In the rounded nose of a 1,500 m underwater vehicle, one block a year gives lift above a shelf and leaves room for a scanning sonar. The datum is the centre of the nose's curve. The cover's inside radius is 185 mm, the shelf's top is 10 up, and the front bulkhead is 31 aft and can come 4 mm nearer in frost. Neighbouring blocks leave 116.2 mm across. A 15 mm crosswise bar lies 40 ahead and 168 up. The sonar, 56 mm in diameter, sits 143 ahead at datum height and looks out through an opening that reaches 35° upward; its mount extends back to 82 ahead. Its lead, with a 20 mm plug, comes from the bulkhead at 55 up. The block must lift out by hand once cover and bar are off.

The crosswise bar can do the fastening. The block wants to float up, so a notch 15.5 mm wide in its curved top lets the bar hold it down on the shelf, and no screws are needed.

It is routed from syntactic foam of 385 kg/m³, which stands the depth. The outer radius of 184 mm leaves 1 mm to the cover, and the rear face stops 4 mm short of the bulkhead for the cold. The 114.8 mm width leaves 0.7 mm a side for the frame's shrinkage.

A bay through the full width clears the sonar and its mount. Its roof is 105 mm up, about the height of the opening's upper edge (185 x sin 35° = 106 mm), so the foam stays out of the sonar's view. A slot 22 mm wide, from the rear face to the bay, passes the lead with its plug on. A hole closed all round would pass it too, but with cover and bar off the lead would still keep the block in. So the slot is open through to the underside, and the block lifts off over the lead. Against a hole this costs 85 cm³ of foam, about 54 g of lift. Two finger holes, 16 mm wide and 10 mm deep, give a grip for lifting the block out.

CAD program (OpenSCAD, mm):

```openscad
// Middle nose foam. x runs aft from the foremost point of the nose, 195 mm ahead of the datum;
// y is the height above the datum, and z runs across from the block's middle.

$fn = 96;

TOP = 400;
BOTTOM = 10;
PLATE = 30;
NOSE_R = (TOP - BOTTOM) / 2;
BULKHEAD_X = 241;
COLD_SLIDE = 4;  // the front bulkhead can come so much nearer in frost
TIE_BAR_AT = [155, 168];
TIE_BAR_D = 15;
SHELF_T = 20;
NOSE_FOAM_R = 184;
NOSE_SLICE = 114.8;
NOSE_BAY = [116, 105];
NOSE_BAY_R = 12;
FINGER_HOLE = [16, 10];  // diameter, depth
FINGER_HOLE_AT = [118, 42];  // angle, distance from a slice's middle
NOSE_CABLE_UP = 55;
FRAME_X = BULKHEAD_X + PLATE / 2;
FOAM_GAP = 0.5;
PLUG_WAY = 22;
SIDES = [-1, 1];

aft = FRAME_X - PLATE - COLD_SLIDE;
eps = 0.01;

// A slot along x, centred, with its ends' centres apart by length.
module slot(length, d) {
    hull()
        for (s = SIDES)
            translate([s * length / 2, 0])
                circle(d = d);
}

module rounded(w, h, r) {
    offset(r = r)
        square([w - 2 * r, h - 2 * r], center = true);
}

// The room between shelf and cover, notched for a tie bar.
module nose_quarter() {
    angle = atan2(TIE_BAR_AT[1], TIE_BAR_AT[0] - NOSE_R);
    difference() {
        intersection() {
            translate([2 * NOSE_R, 0])
                slot(2 * NOSE_R, 2 * NOSE_FOAM_R, $fn = 360);
            translate([0, SHELF_T / 2])
                square([aft, NOSE_R]);
        }
        translate(TIE_BAR_AT)
            rotate(angle)
                translate([TIE_BAR_D, 0])
                    slot(2 * TIE_BAR_D, TIE_BAR_D + FOAM_GAP);
    }
}

module finger_holes() {
    for (s = SIDES)
        translate([NOSE_R, 0, s * FINGER_HOLE_AT[1]])
            rotate(FINGER_HOLE_AT[0])
                translate([NOSE_FOAM_R - FINGER_HOLE[1], 0, 0])
                    rotate([0, 90, 0])
                        cylinder(d = FINGER_HOLE[0], h = FINGER_HOLE[1] + eps);
}

// One slice of the block on the nose's shelf. The middle slice leaves room for the sonar.
module middle_nose_foam() {
    difference() {
        linear_extrude(NOSE_SLICE, center = true)
            nose_quarter();
        finger_holes();
        linear_extrude(2 * NOSE_SLICE, center = true)
            rounded(2 * NOSE_BAY[0], 2 * NOSE_BAY[1], NOSE_BAY_R);
        // open below, so that the block lifts off over the sonar's lead
        translate([NOSE_BAY[0] - eps, 0, 0])
            rotate([90, 0, 90])
                linear_extrude(aft - NOSE_BAY[0] + 2 * eps)
                    slot(2 * NOSE_CABLE_UP, PLUG_WAY);
    }
}

middle_nose_foam();
```
